With the breaker off, the plug, its links and the supply pads stay live. Design the guard that keeps a test finger, 12 mm thick and 80 long, off them with the door open. Joints should stay visible. We need 2,000 a year.

From the plug's middle and the outside of the 1.2 mm back:

- Live metal: 32 left to 83 right, 109 above to 86 below, 96 deep.
- Earth bar: flat on the back, 7 deep, leaving to the right 82 to 107 below.
- Side wall: 49 left.
- Breaker: from 53.5 right, 21.5 below to 118.5 above, 146 deep; its front steps up at 101 right.
- Insulated neutral bar: 30 wide, centred 41.5 below, leaving to the right, 81 deep from 131 right on. Its bare joint ends 83 right. Behind it lies a steel plate, lower edge 58.5 below.
- Lock brackets: 126 above, 123 below, up to 30 right.
- M5 studs: 48 and 74 right, 137.5 above, 132.5 below.
- Clamp screws to keep reachable: 118 right, 134 up and down.

A hood over the live end, closed on the right by the breaker itself, keeps the finger out. I cut it from 2 mm clear V0 polycarbonate on a steel-rule die and bend it hot, so no mould is needed.

Its front lies 0.5 mm off the breaker's case and ends 2 mm before the step. The free edges stop about 8 mm from the back and 6 from the side wall, too narrow for a 12 mm finger.

The neutral is the weak spot, because its bar has to leave below the breaker. There the hood runs on to 170 mm right and turns in as a flap, with a notch for bar and plate. The bare joint then lies 87 mm behind the notch, beyond the finger's 80. Ending with the rest of the hood, at 99 mm, it would be only 16 away.

The feet exist only from 36 to 99 mm right, between the lock brackets and the clamp screws.

The model, in CadQuery:

```python
"""Shield. Shuts in what stays live: plug, links and the breaker's supply pads. Under the breaker it runs on to a flap over the neutral bar.

The origin is the middle of the back's lower edge, on the outside, and -y points forward. The plug's middle is at x -298, z 192.5.
"""

import cadquery as cq

HEIGHT = 400
SHEET = 1.2
STUD = 5  # flush clinch studs in the back: M5 needs a sheet of 1.0, and the powder coat seals their heads
KNOB_Z = 241
BAR_T = 6
CASE_W = 140
CASE_D = 96
PAD_H = 25
SEAT = 50
SEAT_Z = (134, 308)
FOOT = 22
PAD = SEAT + PAD_H
BLOCK_H = CASE_D + 0.5
SHIELD_X, SHIELD_FEET, SHIELD_Z, SHIELD_T, SHIELD_BEND, SHIELD_GAP = (-341, -199, -128), -262, (74, 316), 2, 3, 9
SHIELD_AT = SEAT + BLOCK_H + SHIELD_T
SHIELD_STUDS = [(x, z) for x in (-250, -224) for z in (SHIELD_Z[0] - 14, SHIELD_Z[1] + 14)]


def rounded(body, middles, radius):
    """Round the edges that have their middles at the given points."""
    for middle in middles:
        body = body.edges(cq.selectors.NearestToPointSelector(middle)).fillet(radius)
    return body


(left, right, end), (low, high) = SHIELD_X, SHIELD_Z
front, foot, fold, under = -SHIELD_AT, -SHEET - SHIELD_T, SHIELD_T + SHIELD_BEND, KNOB_Z - CASE_W / 2 - 2
back, inside = foot + SHIELD_T, front + SHIELD_T

# channel with a foot above and below
line = [(foot, high + FOOT + 2), (foot, high), (front, high), (front, low), (foot, low), (foot, low - FOOT - 2)]
line += [
    (back, low - FOOT - 2),
    (back, low + SHIELD_T),
    (inside, low + SHIELD_T),
    (inside, high - SHIELD_T),
    (back, high - SHIELD_T),
    (back, high + FOOT + 2),
]
width = end - fold - left
middle = left + width / 2
shield = cq.Workplane("YZ", origin=(left, 0, 0)).polyline(line).close().extrude(width)
shield = rounded(shield, [(middle, *line[i]) for i in (1, 4, 8, 9)], SHIELD_BEND)
shield = rounded(shield, [(middle, *line[i]) for i in (2, 3, 7, 10)], fold)

# feet stay only between these
for x in (left, right):
    shield = shield.cut(
        cq.Workplane(origin=(x, -SHIELD_GAP, 0)).box(SHIELD_FEET - left, SHIELD_GAP, HEIGHT, centered=False)
    )
shield = shield.cut(
    cq.Workplane(origin=(right, front, under)).box(end - right, SHIELD_AT, HEIGHT, centered=False)
)

# flap over the neutral bar
drop = under - low - fold - 2
flap = (
    cq.Workplane(origin=(0, 0, under - drop))
    .polyline([
        (right, front),
        (end, front),
        (end, -SHIELD_GAP),
        (end - SHIELD_T, -SHIELD_GAP),
        (end - SHIELD_T, inside),
        (right, inside),
    ])
    .close()
    .extrude(drop)
)
flap = rounded(flap, [(end - SHIELD_T, inside, under - drop / 2)], SHIELD_BEND)
flap = rounded(flap, [(end, front, under - drop / 2)], fold)
shield = shield.union(flap)

window = (
    cq.Workplane(origin=(end, 0, SEAT_Z[0] - 2 + 50))
    .box(24, 2 * (PAD + BAR_T + 2), 100)
    .edges("|X")
    .fillet(3)
)
studs = cq.Workplane("XZ").pushPoints(SHIELD_STUDS).circle((STUD + 1) / 2).extrude(12, both=True)

result = shield.cut(window).cut(studs)
```
